- Ties together the tops of four corner posts of a gumball machine's glass cabinet, and carries its lid. Gum is poured in through it, so the opening should be as large as possible.
- Datum: centre line of the cabinet; heights from the post tops.
- Posts: outer corner R11 about a centre 68.5 mm out each way; the two faces of their inner angle lie 72.8 mm out.
- M3 tie rods at 68.8 mm each way end at +6.7 and take nuts 2.4 mm high.
- Panes, 74.5 to 77.5 mm out, end at -0.8 and must not lift out.
- Lid: underside at +8.2, 159.7 mm square inside. Its ribs on both centre lines reach out 74.5 mm at +8.2, 74.2 at +4.2 and 69 at +2.5.
- The stiff lid presses down with 2000 N, 500 over each post.
- Hidden; touches food. 20,000 yearly.

Under the lid nobody sees this ring, so it is an aluminium die casting, tumbled and left bare.

Its section is an L: a floor 2.5 mm thick on the posts and over the panes, and an upright edge about 2 mm thick that carries the lid at 8.2 mm. The floor leaves an opening 139 mm square, which also lets the lid's ribs pass.

Over each post stand about 17 mm of the edge: 500 N / (17 x 2 mm²) = 15 MPa. Between the posts the frame is slender, and relies on the lid's stiffness.

At each corner a block 7.6 mm square reaches 2.5 mm down into the post's inner angle, with 0.2 mm to spare, and keeps the post from turning or leaning. The tie rod passes through the same block, in a hole that tapers from 4 to 3.2 mm, and its nut sits on the floor below the lid.

CAD program (CadQuery, mm):

```python
"""Top frame. Heights count from the counter under the machine; the post tops lie at z = 424.3."""

import cadquery as cq

WALL = 2.5
POST_AT = 68.5
POST_R = 11
POST_TOP = 424.3
FRAME_TOP = 432.5
TIE_AT = 68.8
TIE_BLOCK = 7.8
TIES = [(x * TIE_AT, y * TIE_AT) for x in (-1, 1) for y in (-1, 1)]


def level(z):
    return cq.Workplane("XY", origin=(0, 0, z))


def rounded(w, r, at=((0, 0),)):
    return cq.Sketch().push(at).rect(w, w).reset().vertices().fillet(r)


w = 2 * (POST_AT + POST_R)
frame = (
    level(POST_TOP)
    .placeSketch(rounded(w, POST_R))
    .extrude(FRAME_TOP - POST_TOP, taper=2)
    .copyWorkplane(level(FRAME_TOP))
    .placeSketch(rounded(w - 4.6, POST_R - 2.3))
    .cutBlind(POST_TOP + WALL - FRAME_TOP, taper=4)
)

# rounds the inside corners on the floor of the frame
frame = frame.faces("<Z[1]").edges().fillet(1)

opening = level(POST_TOP + WALL).placeSketch(rounded(w - 20, 25)).extrude(-WALL, taper=6)
tie_blocks = level(POST_TOP).placeSketch(rounded(TIE_BLOCK - 0.2, 1, TIES)).extrude(-WALL, taper=4)
tie_holes = level(POST_TOP + WALL).pushPoints(TIES).circle(4 / 2).extrude(-2 * WALL, taper=4.5)

result = frame.cut(opening).union(tie_blocks).cut(tie_holes)
```
